A forward camera rides on the nose of a drone, and its owner takes it off without dismantling the mount. The housing holds the camera and closes onto a bracket. The camera is itself sealed, so the housing needn't be.

Datum: centre of the bracket's front face; x to the right as seen from the front, y forward, z up, in mm.
- Bracket face 93 × 28, corner radius 4; the housing ends flush with it.
- A finned plate on the bracket reaches forward over the housing to y 4, across x ±16, with its underside at z 14.4.
- Two bracket tabs reach to y 8, outer faces at x ±44.2, with M3 threads along x at y 4, z 0. One takes a thumb screw.
- Camera, 30 g: x −42 to 35, z ±10, 12 deep, with a 14 mm lens at x 0, z 0 that stands 9 forward, and M2 threads in its front at x ±31, z 0.
- Its cable enters from the front at x −38, z −5, with an 11 mm plug already moulded on.
- 100 a year.

A 30 g camera needs only a light shell, so I sinter a box from PA12, 24 mm deep with 2 mm walls, open at the back. It slips over the bracket's tabs with 0.3 mm to spare at each end, and one screw through each end wall holds it.

The camera goes in from behind and is screwed against the inside of the front wall. That leaves 10 mm behind it, enough for the 8 mm tabs. The front has a 14.4 mm hole for the lens, two 2.4 mm holes for the camera's screws, and one of 11.6 mm beside the lens. This last is much larger than the cable, because the moulded plug has to pass through it.

The front edge is chamfered by 1 mm. The top carries four low ribs, two grooves and a shallow step, all 0.8 mm high or deep, so at least 1.2 mm of wall remains. The ribs begin 9.2 mm from the back edge, clear of the bracket's finned plate, which passes 0.4 mm above the top.

The model, in CadQuery:

```python
"""Camera housing. The origin lies 14 mm behind the centre of the bracket's front face and 4 mm above it; x and z run as in the brief, but y runs backward."""

import cadquery as cq

CLEAR = {2: 2.4, 2.5: 2.9, 3: 3.4, 4: 4.5, 5: 5.2}  # clearance holes
PLAY = 0.4
CAMERA, CAMERA_Y, CAMERA_Z, CAMERA_WALL, CAMERA_SCREW_Y = (93, 24, 28), -14, -4, 2, -18
M8_PLUG_D = 11
CAMERA_LENS = 14
CAMERA_LEAD = (-38, CAMERA_Z - 5)
CAMERA_RIBS, CAMERA_SEAMS, CAMERA_CREASE, RELIEF = (-24, -27.5, -31, -34.5), (28, 38), ((-17, -16), (-35, -36)), (1.6, 0.8)  # on the housing's top; width and height of each


def block(x, y, z):
    """A box between the limits given along each axis."""
    centre = (sum(x) / 2, sum(y) / 2, sum(z) / 2)
    return cq.Workplane("XY", origin=centre).box(abs(x[1] - x[0]), abs(y[1] - y[0]), abs(z[1] - z[0]))


CAMERA_SCREWS = [(x, CAMERA_Z) for x in (31, -31)]

w, d, h = CAMERA
front, top, (wide, high), ((x0, y0), (x1, y1)) = CAMERA_Y - d, CAMERA_Z + h / 2, RELIEF, CAMERA_CREASE

back = cq.Workplane("XZ", origin=(0, CAMERA_Y, CAMERA_Z))
housing = back.rect(w, h).extrude(d).edges("|Y").fillet(4).faces("<Y").edges().chamfer(1)
housing = housing.cut(
    back.rect(w - 2 * CAMERA_WALL, h - 2 * CAMERA_WALL).extrude(d - CAMERA_WALL).edges("|Y").fillet(2)
)

for y in CAMERA_RIBS:  # from the crease to the right end
    start = x0 + (x1 - x0) * (y - y0) / (y1 - y0) + 2 * wide
    housing = housing.union(block((start, w / 2 - 4), (y - wide / 2, y + wide / 2), (top, top + high)))
for x in CAMERA_SEAMS:
    housing = housing.cut(block((x - wide / 2, x + wide / 2), (CAMERA_Y, front), (top - high, top + high)))
housing = housing.cut(
    cq.Workplane("XY", origin=(0, 0, top))
    .polyline([(x0, y0), (x1, y1), (4 - w / 2, y1), (4 - w / 2, y0)])
    .close()
    .extrude(-high)
)

housing = housing.cut(
    cq.Workplane("YZ", origin=(0, CAMERA_SCREW_Y, CAMERA_Z)).circle(CLEAR[3] / 2).extrude(w, both=True)
)
for hole_d, spots in [
    (CAMERA_LENS + PLAY, [(0, CAMERA_Z)]),
    (M8_PLUG_D + 0.6, [CAMERA_LEAD]),
    (CLEAR[2], CAMERA_SCREWS),
]:
    housing = housing.cut(
        cq.Workplane("XZ", origin=(0, front, 0)).pushPoints(spots).circle(hole_d / 2).extrude(-CAMERA_WALL)
    )

result = housing
```
